Design the foot on which one side of a patrol robot's mast frame stands. It bridges two bulkheads in the steel chassis.

Take the midpoint between its two screws as datum. The M6 threads are 183 mm ahead and 183 mm behind, in level flanges 40 mm wide that reach 200 mm from the datum. Two 25 mm square steel legs stand on the foot, centred on the screw line, 42 and 158 mm behind the datum. They lean inboard by 17.6 degrees. The chassis wall is 25 mm outboard of the screw line.

When someone pushes the mast fore and aft, one leg lifts with 740 N and the other presses with 740 N. The place is dry. The other side uses the same foot turned round. Yearly need: 200.

This is a beam over a 366 mm span. The pair of leg forces makes 740 × 0.116 = 86 N m, so each screw reacts with 235 N, and the bending at the inner leg is 235 × 0.225 = 53 N m.

A flat 40 × 3 strip would see about 880 MPa there. A 40 × 40 × 3 angle in S235 has about 1,240 mm³ of section modulus and sees 43 MPa, or 55 MPa if it is free to bend sideways. It is stock, so the foot is only sawn to 396 mm and drilled, and it welds readily to steel legs.

The upright flange goes outboard, because the legs lean the other way. Its heel is 23 mm from the screw line, which leaves 2 mm to the chassis wall. The level flange gives each leg a flat seat.

Two 6.6 mm holes sit 15 mm from the ends. They are symmetrical, so one piece serves both sides.

CAD program (CadQuery, mm):

```python
"""Frame foot. The origin is at one end, on the heel's lower edge: x runs along the foot, y inboard and z up.
The brief's datum, midway between the screws, lies at x = 198, y = 23."""

import cadquery as cq

CLEAR = {3: 3.4, 4: 4.5, 5: 5.5, 6: 6.6, 8: 9, 10: 11}

SEAT_Y = 183
FOOT_X = 200
ANGLE, ANGLE_T, ANGLE_L, ANGLE_X = 40, 3, 396, 223
FOOT_HOLES = [(ANGLE_L / 2 + s * SEAT_Y, ANGLE_X - FOOT_X) for s in (-1, 1)]

foot = (
    cq.Workplane("YZ")
    .polyline([(0, 0), (ANGLE, 0), (ANGLE, ANGLE_T), (ANGLE_T, ANGLE_T), (ANGLE_T, ANGLE), (0, ANGLE)])
    .close()
    .extrude(ANGLE_L)
)
foot = foot.cut(cq.Workplane("XY").pushPoints(FOOT_HOLES).circle(CLEAR[6] / 2).extrude(ANGLE_T))

result = foot
```
